Design the low cross member that joins the two side plates of a folding machine at the rear. It also carries the rear end of the hydraulic power unit.

Datum: midway between the side plates, at floor level.
- The side plates' inner faces are 2027 mm apart. Foot plates 15 mm thick lie on the floor beside them.
- Two bearers, 80 mm wide, meet it from the front, 805 mm to the left and 325 mm to the right. Each brings 900 N. Their tops lie 124 mm up, and the power unit slides in over them from the rear, so nothing may stand higher along its way.
- A flat sheet panel covers the rear from the left side plate, flush on that plate's rear edge, to 478 mm to the right. One M6 screw holds it here, 455 mm to the right and 45 mm up.
- A 25 mm square post for the panel's corner stands on top, 465 mm to the right.
- The frame is welded steel; 150 a year.

The part is a straight beam with a flat rear face and a flat top, and a rolled channel has both. I saw it to 2027 mm from 100 × 50 × 6 channel in S235 and weld it between the side plates.

The web faces the rear, flush with the side plates' edges, so the panel lies flat on it. The flanges point forward: the bearers butt against the upper one, and the post stands on it. With its top at 124 mm the channel's underside is 24 mm above the floor, clear of the foot plates.

The larger bending moment is at the right-hand bearer, about 470 N m. The section modulus is 33,000 mm³, so the beam's bending stress is only 14 MPa. The upper flange works harder: each bearer loads its tip, 44 mm from the web, with 900 N. That is 40 N m on a strip 80 mm wide and 6 mm thick, or about 80 MPa, roughly a third of S235's yield. The depth serves the joint between the side plates more than the tank.

The only machining is one M6 hole, tapped through the 6 mm web, which gives six turns of thread.

The model, in CadQuery:

```python
"""Rear channel.

The origin lies on the rear face, midway between the side plates and at the channel's mid-height, 74 mm above the floor.
x runs to the machine's left, y forward and z up, so the screw 455 mm to the right lies at x = -455.
"""

import cadquery as cq

SIDE_X, SIDE_T = 1026, 25
INSIDE = SIDE_X - SIDE_T / 2
CHANNEL_H, CHANNEL_W, CHANNEL_T, CHANNEL_Z = 100, 50, 6, 74
COVER_SCREW = 6
PANEL_LOW_SCREW = (455, 45)

screws = [(-PANEL_LOW_SCREW[0], PANEL_LOW_SCREW[1] - CHANNEL_Z)]

h, t = CHANNEL_H / 2, CHANNEL_T
piece = (
    cq.Workplane("YZ")
    .polyline([(0, -h), (CHANNEL_W, -h), (CHANNEL_W, t - h), (t, t - h), (t, h - t), (CHANNEL_W, h - t), (CHANNEL_W, h), (0, h)])
    .close()
    .extrude(INSIDE, both=True)
)
piece = piece.cut(cq.Workplane("XZ").pushPoints(screws).circle(COVER_SCREW / 2).extrude(-t))

result = piece
```
